Twelve insulating posts carry the live contacts of each 12 kV indoor disconnector, which makes 3600 a year. All are to be alike.

A post stands on an earthed steel rail, on a 70 mm shim, and carries a steel seat 60 mm wide. The faces are 130 mm apart. It is bolted at both ends through metal inserts on its axis. Each insert is 42 mm long and 30 mm across, with a neck 23 mm across over the 12 mm next to the face. The necks end flush with the post's faces.

The next post of the pair stands 110 mm away, centre to centre.

Creepage from seat to rail must be at least 240 mm, and the impulse rating is 75 kV. In a fault a pair is pushed sideways with 3 kN, 220 mm above the rail and in line with the pair. One post is then pulled and the other pressed with up to 6 kN, and each takes 1.5 kN sideways.

Creepage of 240 mm has to fit on a post only 130 mm high, so the surface needs ribs. Six of them, 94 mm across on a 64 mm core, bring the path to about 260 mm after rounding. They leave 16 mm to the next post's ribs.

The post is silica-filled epoxy, gelled under pressure round both inserts. At 3600 a year a split steel mould pays. The rib flanks slope by 10 degrees, so the mould's halves draw off sideways, and tips and roots are rounded.

The core is weakest round an insert, where 17 mm of resin is left all round, or about 2500 mm². A pull of 6 kN gives 2.4 MPa there. The sideways 1.5 kN, with both ends held, bends the ends by 1500 N x 65 mm = 98 N m, or about 4 MPa on the plain core.

The foot is 80 mm across, wider than the shim. The head narrows from 84 to 76 mm and covers the seat's width.

CAD program (build123d, mm):

```python
"""Post insulator."""

import math
from build123d import *

post_height = 130
post_foot_d, post_head_d, post_top_d, post_core_d, rib_d = 80, 84, 76, 64, 94
rib_count, rib_first, rib_pitch = 6, 34, 15.5
rib_tip, rib_flank, rib_tip_radius, rib_root_radius = 4.6, 10, 2.5, 3
insert_d, insert_length, insert_end, insert_neck_d, insert_neck = 30, 42, 6, 23, 12
edge_radius = 2


def insert_body():
    """An insert without its hole. Only its neck comes to the surface; the knurled, round-ended body is anchored under the resin."""
    neck, wide = insert_neck_d / 2, insert_d / 2
    with BuildPart(mode=Mode.PRIVATE) as body:
        with BuildSketch(Plane.XZ) as profile:
            Polygon((0, 0), (neck, 0), (neck, insert_neck), (wide, insert_neck + wide - neck), (wide, insert_length), (0, insert_length), align=None)
            fillet(profile.vertices().filter_by(lambda v: 0 < v.Y < insert_length), edge_radius)
            fillet(profile.vertices().sort_by_distance((wide, insert_length))[0], insert_end)
        revolve(axis=Axis.Z)
    return body.part


def flank(d, rib, way):
    return d / 2, rib_first + rib * rib_pitch + way * (rib_tip + (rib_d - d) * math.tan(math.radians(rib_flank))) / 2

ribs = [flank(d, rib, way) for rib in range(rib_count) for d, way in ((post_core_d, -1), (rib_d, -1), (rib_d, 1), (post_core_d, 1))]
foot = [(0, 0), (post_foot_d / 2, 0), flank(post_foot_d, -1, 1), flank(post_core_d, -1, 1)]
head = [flank(post_head_d, rib_count - 1, 1), (post_top_d / 2, post_height), (0, post_height)]
with BuildPart() as post:
    with BuildSketch(Plane.XZ) as profile:
        Polygon(*foot, *ribs[:-1], *head, align=None)
        for d, radius in ((rib_d, rib_tip_radius), *[(d, rib_root_radius) for d in (post_core_d, post_head_d, post_top_d)], (post_foot_d, edge_radius)):
            fillet(profile.vertices().filter_by(lambda v: abs(v.X - d / 2) < 0.01), radius)
    revolve(axis=Axis.Z)
    add(insert_body(), mode=Mode.SUBTRACT)
    with Locations((0, 0, post_height)):
        add(insert_body(), rotation=(180, 0, 0), mode=Mode.SUBTRACT)

result = post.part
```
